We need the bar that carries two suction-cup arms on a vacuum gripper. It lies in an 18.3 mm wide, 1 mm deep channel and is clamped from below. The arms clamp on top. Both must slide and lock anywhere along it.

The clamping nuts run inside the bar. Each has a body 10 mm wide and 3.5 mm thick, lower edges bevelled 1.5 mm, and a rib 6 mm wide and 1.5 mm high towards the face. Screw tips reach 5 mm below the face. The lower nut is 36 mm long, an arm's nut 16 mm, and both must stay fully inside. The outer cup must reach 240 mm from the crossing.

A knock puts 50 N on each cup, at worst with both at the far end, 20 mm apart. The same section will serve as the gripper's cross member, which a knock twists with 26.4 N m. The cross member's lower slot takes the robot's M5 hammer nuts, 10 × 5.8 × 3.1 mm, which drop in through the opening and lock with a quarter turn. Indoor use, oily hands. 1000 a year, plus the cross members.

Sliding and locking anywhere, above and below, asks for a constant section with two T-slots. That is an extrusion in 6063-T6, sawn and anodised.

The section is 18 mm square to suit the channel. Each slot opens 6.4 mm for the 6 mm rib, under 1.8 mm lips that keep the rib below the face. The chamber is 11 mm wide for the 10 mm body. The floor lies 5.8 mm down, 0.8 mm clear of the screw tips.

The sides stay plain, so a closed void fits between the slots, with 2 mm side walls and 1.7 mm floors. This tube carries the twist: it encloses about 100 mm², so 26,400 / (2 × 100 × 1.7) = 78 MPa mean shear.

The reach needs 240 + 18 + 8 = 266 mm. I cut 300 mm, which gives 274 mm. The knock then bends the bar with 50 × (0.274 + 0.254) = 26.4 N m, about 50 MPa on a section modulus of some 520 mm³.

The model, in FreeCAD:

```python
"""Rail."""

import math
import FreeCAD as App
import Part
from FreeCAD import Vector

PROFILE = 18
PROFILE_R = 0.4
RAIL_L = 300
SLOT_W = 6.4
LIP = 1.8
SLOT_DEPTH = 5.8
CHAMBER_W = 11
FLOOR_W, FLOOR_R = 8.2, 2.3  # the flanks leave a hammer nut room for its quarter turn
FLOOR_WALL, SIDE_WALL = 1.7, 2  # round the void
VOID_R = 1
LIP_Z = PROFILE / 2 - LIP
FLOOR_Z = PROFILE / 2 - SLOT_DEPTH
KNEE_Z = FLOOR_Z + (CHAMBER_W - FLOOR_W) / 2
VOID_W, VOID_H = PROFILE - 2 * SIDE_WALL, 2 * (FLOOR_Z - FLOOR_WALL)


def slot_outline():
    """Half of the upper T-slot, from the face to the floor."""
    return [(SLOT_W / 2, PROFILE / 2), (SLOT_W / 2, LIP_Z), (CHAMBER_W / 2, LIP_Z), (CHAMBER_W / 2, KNEE_Z), (FLOOR_W / 2, FLOOR_Z)]


def void_outline():
    """The void's right half, one wall away from the slots and from the side face."""
    knee = FLOOR_W / 2 + FLOOR_WALL * math.tan(math.radians(22.5))
    tip = VOID_H / 2 + VOID_W / 2 - knee
    return [(knee, -VOID_H / 2), (VOID_W / 2, -tip), (VOID_W / 2, tip), (knee, VOID_H / 2)]


def prism(half, length):
    """Extrude along X the outline made of a half and its half-turn copy."""
    points = [Vector(0, u, v) for u, v in half] + [Vector(0, -u, -v) for u, v in half]
    face = Part.Face(Part.makePolygon(points + points[:1]))
    return face.extrude(Vector(length, 0, 0))


def long_edges(shape):
    return [e for e in shape.Edges if e.Length > PROFILE + 1]


length = RAIL_L

upper = [(PROFILE / 2, PROFILE / 2), *slot_outline()]
upper += [(-u, v) for u, v in reversed(upper)]
bar = prism(upper, length)
bar = bar.makeFillet(PROFILE_R, [e for e in long_edges(bar) if abs(e.CenterOfMass.z) > (FLOOR_Z + KNEE_Z) / 2])
bar = bar.makeFillet(FLOOR_R, [e for e in long_edges(bar) if abs(e.CenterOfMass.z) < (FLOOR_Z + KNEE_Z) / 2])

void = prism(void_outline(), length)
void = void.makeFillet(VOID_R, long_edges(void))

result = bar.cut(void)
Part.show(result)
```
